In an oil dashpot that brakes a circuit breaker's shaft, this valve shuts the piston's ports on the working stroke and opens them on the return. The piston's flat underside has six 3 mm ports on a radius of 8.75 mm about its axis; below it a 9.7 mm neck ends in an 18 mm head, with 2 mm free between head and piston, and the cylinder's bore is at least 24 mm. Oil at about 55 bar presses the valve shut, and the dashpot must refill within 30 ms of a closing. It works in silicone oil from -25 °C, for 10,000 operations, and 2,000 a year are made.

A loose flat ring is enough, because the oil itself moves it both ways. It is 1 mm thick, which leaves 1 mm of lift in the 2 mm gap.

The ports reach from 7.25 to 10.25 mm radius. An outside diameter of 22 mm covers them by 0.75 mm, and the 10 mm bore by 2.25 mm. The bore runs on the neck with 0.3 mm of play, so the ports stay covered when the ring sits to one side.

On the return the oil must pass round the rim. The gap to the 24 mm bore has 72 mm² and the lifted edge 69 mm², against 42 mm² in the ports, so the ring does not throttle the refill.

I cut it by laser from hard 301 strip, which stays flat under repeated blows, and tumble it so that no burr holds it off its seat.

CAD program (FreeCAD, mm):

```python
"""Check disc."""

import FreeCAD as App
import Part
from FreeCAD import Vector

CHECK_D = 22
CHECK_T = 1
CHECK_NECK = 10

outside = CHECK_D
inside = CHECK_NECK
length = CHECK_T

sleeve = Part.makeCylinder(outside / 2, length).cut(Part.makeCylinder(inside / 2, length))

result = sleeve
Part.show(result)
```
